At each large connection of a robot arm, a machined neck of 108 mm diameter stands 12.5 mm out from a painted shoulder of 116 mm. A row of M4 countersunk screws goes in radially round it, 6.1 mm from the neck's end, with heads 8 mm across. A rubber band later covers the screws. Fill the strip that is left between the shoulder and the screw heads, so that dust doesn't pack in there and the band has a clean edge to lie against. The part goes on over the neck's end before the screws do, carries no load and meets oil and welding dust. There are five to an arm, so 2,500 a year.

The heads reach to 10.1 mm from the neck's end, which leaves 2.4 mm to the shoulder. The ring is 2.3 mm wide: any more than 2.4 and the screws would foul it.

Its outside is 116 mm, level with the shoulder. Its bore is 108.7 mm, a play of 0.35 mm all round, so it drops over the neck by hand; the band then keeps it in place. Three of its edges are chamfered by 0.3 mm. The inner edge towards the band stays sharp.

Acetal stands oil and takes up little water, so the play remains. Turning would waste most of a 116 mm bar or tube for a section of 3.65 × 2.3 mm. At 2,500 a year a simple injection mould pays, and a ring this thin leaves it without draft.

The part in CadQuery (millimetres):

```python
"""Large dust ring."""

import cadquery as cq

EDGE = 0.3
LARGE_PORT = dict(r=58, length=12.5, neck_r=54)
DUST_RING_W = 2.3
DUST_RING_PLAY = 0.35

bore = LARGE_PORT["neck_r"] + DUST_RING_PLAY

result = (
    cq.Workplane("XY", origin=(0, 0, -LARGE_PORT["length"]))
    .circle(LARGE_PORT["r"])
    .circle(bore)
    .extrude(DUST_RING_W)
    .faces("<Z")
    .edges()
    .chamfer(EDGE)
    .faces(">Z")
    .edges(cq.selectors.RadiusNthSelector(-1))
    .chamfer(EDGE)
)
```
